We need an axle that takes torque from a hollow gearbox to a robot's driven wheel and carries the wheel's weight. Stations are in millimetres, outward positive.
- Gearbox output: 20 mm bore from −101 to −14, with a keyway for a 6 mm key to DIN 6885.
- Bearings: two 6205, 25 mm bore, from −9 to 6 and from 20 to 35, with a loose spacer between. The axle must locate their inner rings endwise.
- Wheel hub: 20 mm bore, from 39 to 69, with a 6 mm keyway. It must be held on tightly yet come off for service.
- Beyond the hub, a cap leaves a 30 mm bore out to 94.
- Loads: 1.2 kN radial at station 55, 400 N sideways at the tyre, 150 mm from the axis, and 34 Nm of torque with 100 Nm shocks.
- Indoors, 200 a year.

Bending stress peaks where the hub meets the axle, at station 39: 1,200 × 16 + 400 × 150 = 79 Nm. On 20 mm that is 101 MPa, right beside a keyway that raises it locally. I therefore take quenched and tempered 42CrMo4, turned, with the three seats ground.

A 31 mm collar from 35 to 39 separates the bearings from the hub. The inner rings and spacer are trapped between it and a circlip groove at −9. The hub is pressed against the collar's other side by an M16 nut. The thread starts at 68, just inside the hub, so the nut clamps the hub and never runs out of thread. It ends at 93, within the cap.

The collar meets both seats in a 0.8 mm radius. The corner at 39 carries the 101 MPa at every turn, and if it were sharp, a crack could start there. The 1 mm chamfers on the hub's bore and the bearing's inner ring clear the radius. At 39 it still raises the stress about 2.2 times, to some 220 MPa, which this steel bears.

The keyways are 6 mm wide and 3.5 mm deep, 40 mm long at the gearbox and 22 mm at the hub. A 100 Nm shock puts 10 kN on the shorter one, about 180 MPa over its straight 16 mm.

The model, in build123d:

```python
"""Stub axle."""

import math
from build123d import *

LEAD = 0.5  # lead-in chamfer
BEARING_BORE = 25
BEARING_W = 15
BEARING_AT = (-9, 20)
BEARING_END = BEARING_AT[1] + BEARING_W
SPIGOT_L = 13
SHAFT_D, COLLAR_D, AXLE_IN, AXLE_OUT, HUB_AT, HUB_L = 20, 31, -100, 93, 39, 30
CLIP_GROOVE_D = 23.9
CLIP_GROOVE_W = 1.3
KEY = 6
KEY_DEPTH = 3.5
KEYS = {"gearbox": (-55, 40), "hub": (51.5, 22)}  # middle, length


def spin(profile, mode=Mode.ADD):
    """Revolves (radius, z) corners about Z."""
    with BuildSketch(Plane.XZ) as section:
        Polygon(*profile, align=None)
    revolve(section.sketch, Axis.Z, mode=mode)


SHAFT_R, SEAT_R, SEAT_START, THREAD_START = SHAFT_D / 2 - 0.01, BEARING_BORE / 2 + 0.005, 0.5 - SPIGOT_L, HUB_AT + HUB_L - 5
CLIP_GROOVE = (BEARING_AT[0] - CLIP_GROOVE_W, BEARING_AT[0])
AXLE_INNER = [(SHAFT_R - 1, AXLE_IN), (SHAFT_R, AXLE_IN + 1), (SHAFT_R, SEAT_START), (SEAT_R - LEAD, SEAT_START), (SEAT_R, SEAT_START + LEAD),
              (SEAT_R, BEARING_END), (COLLAR_D / 2, BEARING_END)]
AXLE_OUTER = [(COLLAR_D / 2, HUB_AT), (SHAFT_R, HUB_AT), (SHAFT_R, THREAD_START - LEAD), (SHAFT_R - LEAD, THREAD_START), (8, THREAD_START),
              (8, AXLE_OUT - 1.5), (6.5, AXLE_OUT)]
RELIEF_D, RELIEF_W, CENTRE_D = 13, 4, 4  # thread relief and centre hole
COLLAR_FOOT_R = 0.8  # against fatigue; the 1 mm chamfers of bearing and hub clear it

with BuildPart() as part:
    spin([(0, AXLE_IN + CENTRE_D / 2 * math.sqrt(3)), (CENTRE_D / 2, AXLE_IN), *AXLE_INNER, *AXLE_OUTER, (0, AXLE_OUT)])
    collar_edges = [e for e in part.edges().filter_by(GeomType.CIRCLE) if BEARING_END - LEAD < e.center().Z < HUB_AT + LEAD]
    fillet([e for e in collar_edges if e.radius < SEAT_R + LEAD], COLLAR_FOOT_R)
    for root, (low, high) in ((CLIP_GROOVE_D, CLIP_GROOVE), (RELIEF_D, (THREAD_START, THREAD_START + RELIEF_W))):
        spin([(root / 2, low), (COLLAR_D, low), (COLLAR_D, high), (root / 2, high)], Mode.SUBTRACT)
    with BuildSketch(Plane.YZ.offset(SHAFT_D / 2 - KEY_DEPTH)):
        for middle, length in KEYS.values():
            with Locations((0, middle)):
                SlotOverall(length, KEY, rotation=90)
    extrude(amount=KEY, mode=Mode.SUBTRACT)

result = part.part
```
